The lower end of a robot's camera mast must be held on an aluminium deck. A plate higher up steadies the mast as well, so the foot isn't alone.

With the deck's top as z = 0 and the mast's axis as centre:
- The mast is a 19.05 mm tube whose end stands at z = 5. It has a pilot hole for a 2.9 mm tapping screw at z = 17, on one side, which must face midway between two of the deck's threads for the camera to look straight ahead.
- The deck has four M4 threads on a 40 mm circle; 9 mm washers go under the screw heads.
- A knock on the camera puts 40 N sideways on the foot, about 15 mm up.
- The tube must come out for transport, and must not turn in use.

Twenty a year, indoors.

The force is small and only 20 are needed, so I print it in PETG; a turned foot would cost more and do nothing better.

A 5 mm base, 50 mm across, covers the washers on the 40 mm circle and has four 4.5 mm holes. It also forms the floor on which the tube stands. Above it a 27 mm collar rises to 26 mm, so the tube sits 21 mm deep, a little more than its own diameter. The socket is 19.4 mm, which gives a printed bore 0.35 mm of play, and has a small lead-in at the mouth.

The foot prints standing on its base, so a sideways knock tries to part the layers at the collar's root. There 40 N with a 10 mm lever makes 0.3 MPa, far below what the layers hold. A 1.5 mm bevel thickens the root and still clears the washers.

One 3.2 mm cross hole, with a flat seat for the head, takes the tapping screw that keeps the tube from turning or lifting out.

The model, in OpenSCAD:

```openscad
// Mast foot.

$fn = 96;

CLEAR_4 = 4.5;
MAST_SOCKET = 19.4;
FOOT_D = 50;
FOOT_T = 5;
FOOT_COLLAR_D = 27;
FOOT_H = 26;
FOOT_PCD = 40;
FOOT_SCREW_Z = 17;
HEAD_NECK_D = 25;
TAPPING_CLEAR = 3.2;

COLLAR_CHAMFER = 1.5;
SOCKET_CHAMFER = 0.6;
eps = 0.01;

module ring_of(pcd, count, start = 45) {
    for (k = [0 : count - 1])
        rotate([0, 0, start + k * 360 / count])
            translate([pcd / 2, 0, 0])
                children();
}

// Flange and collar, with the mast's socket open at the top
module body() {
    rotate_extrude()
        polygon([
            [0, 0],
            [FOOT_D / 2, 0],
            [FOOT_D / 2, FOOT_T],
            [FOOT_COLLAR_D / 2 + COLLAR_CHAMFER, FOOT_T],
            [FOOT_COLLAR_D / 2, FOOT_T + COLLAR_CHAMFER],
            [FOOT_COLLAR_D / 2, FOOT_H],
            [MAST_SOCKET / 2 + SOCKET_CHAMFER, FOOT_H],
            [MAST_SOCKET / 2, FOOT_H - SOCKET_CHAMFER],
            [MAST_SOCKET / 2, FOOT_T],
            [0, FOOT_T]
        ]);
}

difference() {
    body();

    ring_of(FOOT_PCD, 4)
        translate([0, 0, -eps])
            cylinder(d = CLEAR_4, h = FOOT_T + 2 * eps);

    translate([-HEAD_NECK_D / 2 + 0.5, 0, FOOT_SCREW_Z])
        rotate([0, -90, 0]) {
            cylinder(r = 3.5, h = 3);  // seat of the screw's head
            cylinder(d = TAPPING_CLEAR, h = 8, center = true);
        }
}
```
